This is the left wall of a 92 kg tracked robot's hull, two a year, in grit; it carries two wheels (1 kN each) and guides a track running 0.5 mm outboard, whose teeth span radii 117.4 to 132.2 round each wheel. From midway between the wheel axes, x astern, y up, in mm, it takes: bearing housings Ø110 at x ±328, six M6 on 130, the first at 0°; a tensioner nut Ø12 at (3.5, 19.5); M5 for end plates (−444, 77/128) and (416, 35/128), bulkheads (±155, −55/20), motor bracket (190, 2.7), (167.8, −58.3), (224, −90.8), and self-aligning gearboxes (±314/328/342, −98/108). M3 screws hold controllers (−146/−40/66, 46), (−66/40/146, 108); rails (0/±35/±86/±106/±154/±202/±250, −112.2); panel posts (0, −87), (±18/±118, −69), (±66/±166, −80), (±180, 26), (±110, 108); and a deck rim on the top edge, y 145, x −390/−200/−35/90/240/350.

Both wheel bores must stay in line, so they go into one flat 6 mm plate of 6061-T6. A laser cuts the blank. The mill then bores both Ø110 seats and cuts the pockets from the outer face.

Round each wheel the edge has a radius of 122 mm. It overlaps the track's teeth by 4.6 mm, which guides the track, and stays 10.2 mm inside the tread, clear of a stair's edge. The nose's lower corner stands further out, so it has a bevel 2 mm long and 7 mm high. Left square, at (−451, −42), it would reach out to 130 mm, only 2.2 mm inside the tread, and a sharp kerb about 90 mm high that sinks between two teeth would strike it by up to 1.5 mm. The bevel keeps it 4.1 mm inside the tread, and clears that kerb by 0.5 mm while the hull is level. The nose cover and the right side plate stand out as far, so the same bevel is asked of their designers. The top runs straight at 145 mm for the deck rim, whose M3 threads are tapped into the edge.

The pockets are 4 mm deep. They save mass, and their 2 mm floors keep the hull shut against grit. They stop short of the screws.

Screws for the end plates, bulkheads and motor bracket are countersunk outside, because the track runs close by. Those for rails and posts are countersunk inside. The gearbox holes are 6.2 mm for M5 screws, so each gearbox can settle on its own shaft before it is tightened. Black anodising protects the plate.

The model, in build123d:

```python
"""Left side plate."""

import math
from build123d import *

BELT_PITCH = 14
CORD_DEPTH, TOOTH_R, TOOTH_RISE = 1.4, 4.4, 1.6
ROOT_TEETH, TIP_TEETH, TENSIONER_TEETH = 56, 30, 28  # of the track's wheels, of a pulley elsewhere on the robot, and of the track's tensioner
ROOT_R, TIP_R, TENSIONER_R = (teeth * BELT_PITCH / math.tau for teeth in (ROOT_TEETH, TIP_TEETH, TENSIONER_TEETH))
TREAD = CORD_DEPTH + TOOTH_RISE + TOOTH_R
WHEELBASE = 656
AXLE_X = WHEELBASE / 2
TENSIONER_Y = 19.5  # the tensioner leads the track's upper run down behind the outer panel, with four teeth in mesh
WALL_Z = 80
WALL = 6
SIDE_R, SIDE_LIP, NOSE, TAIL, HULL_TOP, FLOOR = 122, 3, -448, 420, 145, -103  # the plates guide the belt by its inner teeth, and stay 4.8 behind a step's edge that is seated in the tread, save at the nose's lower corner
SIDE_POCKET = 4
END_PLATE = 8
END_FOOT = -42
NOSE_BEVEL = (2, 7)  # length and height; it keeps the nose's lower corner clear of a kerb's edge that sinks between two teeth
NOSE_SCREWS = (77, 128)
TAIL_SCREWS = (35, 128)
BULKHEAD_X = 155
BULKHEAD_SCREWS = (-55, 20)
BRIDGE = 10
BRIDGE_END_XS = (-14, 0, 14)
BRIDGE_FLOAT_D = 6.2
RIM_SCREWS = [(x, s * (WALL_Z + WALL / 2)) for x in (-390, -200, -35, 90, 240, 350) for s in (-1, 1)]
RAIL_W = 10
RAIL_PLAY = 0.2
RAIL_Y = ROOT_R - TREAD - RAIL_PLAY - RAIL_W / 2
MAIN_RAIL_SCREWS = (-86, -35, 0, 35, 86)
END_RAIL_SCREWS = (78, 126, 174, 222)
SKIRT_SPACERS = [(s * x, y) for x, y in ((18, -69), (66, -80), (118, -69), (166, -80)) for s in (-1, 1)] + [(0, -87)]
SKIRT_SPACERS += [(s * x, y) for x, y in ((180, 26), (110, 108)) for s in (-1, 1)]
SKIRT_SCREWS = SKIRT_SPACERS + [(x, -RAIL_Y) for x in (*MAIN_RAIL_SCREWS, *(s * (AXLE_X - along) for along in END_RAIL_SCREWS for s in (-1, 1)))]
CONTROLLER_XS, CONTROLLER_Y, CONTROLLER_SCREWS = (-106, 0, 106), 77, [(-40, -31), (40, 31)]
LEAD_IN = 0.4
SPIGOT_D = 110
HOUSING_PCD = 130
ECCENTRIC = 3.5
TENSIONER_PIVOT = 12
GEAR_M = 2
GEAR_TEETH = 80
PINION_TEETH = 40
PINION_ANGLE = 200
GEAR_DISTANCE = GEAR_M * (GEAR_TEETH + PINION_TEETH) / 2
BRACKET_R = 56
BRACKET_ROOM = 45
CASE_TOP = 103
THREAD = {2: 0.4, 2.5: 0.45, 3: 0.5, 4: 0.7, 5: 0.8, 6: 1, 8: 1.25}
CLEAR = {2: 2.4, 2.5: 2.9, 3: 3.4, 4: 4.5, 5: 5.5, 6: 6.6, 8: 9}
SUNK_HEAD = 2.24
FLIP = Rot(180, 0, 0)


def polar(radius, angle):
    return radius * math.cos(math.radians(angle)), radius * math.sin(math.radians(angle))


def circle_of(pcd, count, start=0, centre=(0, 0)):
    return [tuple(c + p for c, p in zip(centre, polar(pcd / 2, start + k * 360 / count))) for k in range(count)]


def shifted(points, x=0, y=0):
    return [(px + x, py + y) for px, py in points]


def facing(point, normal):
    """A place on a face, with z pointing out of it."""
    return Plane(origin=point, z_dir=normal).location


def chamfered(profile):
    """The corners of a turned profile, with its chamfers cut."""
    corners = []
    for k, (r, z, *size) in enumerate(profile):
        for other in (profile[k - 1], profile[(k + 1) % len(profile)]) if size else ():
            share = size[0] / math.dist((r, z), other[:2])
            corners.append((r + (other[0] - r) * share, z + (other[1] - z) * share))
        if not size:
            corners.append((r, z))
    return corners


def half_section(profile):
    return Face(Wire.make_polygon([(r, 0, z) for r, z in chamfered(profile)]))


def drill(*steps):
    """A hole of this (radius, depth) profile, cut down from each active location."""
    profile = [(0, 0), *((r, -depth) for r, depth in steps)]
    add(Solid.revolve(half_section(profile), 360, Axis.Z), mode=Mode.SUBTRACT)


def plain_hole(d, depth):
    drill((d / 2, 0), (d / 2, depth), (0, depth))


def seat(d, depth, *below):
    """A bore with a lead-in; below is the (diameter, depth) of a smaller bore under its shoulder."""
    steps = [(below[0] / 2, depth), (below[0] / 2, below[1])] if below else []
    drill((d / 2 + LEAD_IN, 0), (d / 2, LEAD_IN), (d / 2, depth), *steps, (0, below[1] if below else depth))


def blind_thread(size, depth):
    core, bottom = (size - THREAD[size]) / 2, depth + 2 * THREAD[size]
    drill((size / 2, 0), (size / 2, depth), (core, depth), (core, bottom), (0, bottom + 0.6 * core))


def countersunk(size, depth):
    head, shank = SUNK_HEAD * size / 2, CLEAR[size] / 2
    drill((head, 0), (shank, head - shank), (shank, depth), (0, depth))


def arcs_face(points):
    """A face bounded by arcs, each through three points; a middle point of None makes a straight line."""
    edges = []
    for k in range(0, len(points), 2):
        start, middle, end = points[k], points[k + 1], points[(k + 2) % len(points)]
        edges.append(Edge.make_three_point_arc(start, middle, end) if middle else Edge.make_line(start, end))
    return Face(Wire(edges))


def turned_by(point, angle):
    return polar(math.hypot(*point), math.degrees(math.atan2(point[1], point[0])) + angle)


def sectors(inner, outer, spans, corner, centre=(0, 0)):
    """Pockets round a centre, each between two angles."""
    with BuildSketch() as sketch:
        for start, end in spans:
            middle = (start + end) / 2
            add(arcs_face([polar(outer, start), polar(outer, middle), polar(outer, end), None, polar(inner, end), polar(inner, middle), polar(inner, start), None]))
        fillet(sketch.vertices(), corner)
    return Pos(*centre) * sketch.sketch


def rounded(corners, radius):
    with BuildSketch() as sketch:
        Polygon(*corners, align=None)
        fillet(sketch.vertices(), radius)
    return sketch.sketch


PINION_AT = polar(GEAR_DISTANCE, PINION_ANGLE)
BRACKET_SCREWS = [polar((BRACKET_R + BRACKET_ROOM) / 2, a) for a in (-80, 0, 80)]
BRIDGE_YS = (CASE_TOP + BRIDGE / 2, FLOOR + BRIDGE / 2)
BRIDGE_ENDS = [(x, y) for x in BRIDGE_END_XS for y in BRIDGE_YS]
BULKHEAD_HOLES = [(s * BULKHEAD_X, y) for s in (-1, 1) for y in BULKHEAD_SCREWS]
TENSIONER_AT = (ECCENTRIC, TENSIONER_Y)


def end_screws(hand):
    """The countersunk M5 screws that hold the end plates between the side plates."""
    return [(hand * (NOSE + END_PLATE / 2), y) for y in NOSE_SCREWS] + [(hand * (TAIL - END_PLATE / 2), y) for y in TAIL_SCREWS]


hand = 1

with BuildPart() as plate:
    with BuildSketch():
        SlotCenterToCenter(WHEELBASE, 2 * SIDE_R)
        with Locations((hand * (NOSE + TAIL) / 2, 0)):
            Rectangle(TAIL - NOSE + 2 * SIDE_LIP, HULL_TOP, align=(Align.CENTER, Align.MIN))
        with Locations((hand * (NOSE - SIDE_LIP), 0)):
            Rectangle(2 * END_PLATE, -END_FOOT, align=(Align.MIN if hand > 0 else Align.MAX, Align.MAX))
        with Locations((hand * (NOSE - SIDE_LIP), END_FOOT)):
            Polygon((0, 0), (hand * NOSE_BEVEL[0], 0), (0, NOSE_BEVEL[1]), align=None, mode=Mode.SUBTRACT)
    extrude(amount=WALL)
    with Locations((-AXLE_X, 0, WALL), (AXLE_X, 0, WALL)):
        seat(SPIGOT_D, WALL)
    with BuildSketch(Plane.XY.offset(WALL)):
        with Locations((-88, -9), (88, -9)):
            RectangleRounded(108, 90, 8)
        with Locations((0, -35)):
            RectangleRounded(52, 38, 8)
        with Locations(*[(x, CONTROLLER_Y) for x in CONTROLLER_XS]):
            RectangleRounded(80, 48, 8)
        with Locations((-80, -95), (80, -95)):
            RectangleRounded(140, 14, 6.5)
        for s in (-1, 1):
            add(rounded([(s * x, y) for x, y in ((155, 38), (204, 38), (248, 109), (155, 109))][::s], 8))
        spans = [(-72, 10), (34, 72), (108, 176), (184, 252)]
        add(sectors(80, 115, spans, 8, (AXLE_X, 0)))
        add(sectors(80, 115, [(180 - b, 180 - a) for a, b in spans], 8, (-AXLE_X, 0)))
    extrude(amount=-SIDE_POCKET, mode=Mode.SUBTRACT)
    with Locations((0, 0, WALL)):
        with Locations(TENSIONER_AT):
            plain_hole(TENSIONER_PIVOT, WALL)
        with Locations(*end_screws(hand), *BULKHEAD_HOLES, *shifted([turned_by(p, PINION_ANGLE) for p in BRACKET_SCREWS], AXLE_X + PINION_AT[0], PINION_AT[1])):
            countersunk(5, WALL)
        with Locations(*circle_of(HOUSING_PCD, 6, 0, (AXLE_X, 0)), *circle_of(HOUSING_PCD, 6, 0, (-AXLE_X, 0))):
            plain_hole(CLEAR[6], WALL)
        with Locations(*shifted(BRIDGE_ENDS, -AXLE_X), *shifted(BRIDGE_ENDS, AXLE_X)):
            plain_hole(BRIDGE_FLOAT_D, WALL)
        with Locations(*[p for x in CONTROLLER_XS for p in shifted(CONTROLLER_SCREWS, x, CONTROLLER_Y)]):
            plain_hole(3, WALL)
    with Locations(*[Pos(x, y, 0) * FLIP for x, y in SKIRT_SCREWS]):
        countersunk(3, WALL)
    with Locations(*[facing((hand * x, HULL_TOP, WALL / 2), (0, 1, 0)) for x, y in RIM_SCREWS if y > 0]):
        blind_thread(3, 9)

result = plate.part
```
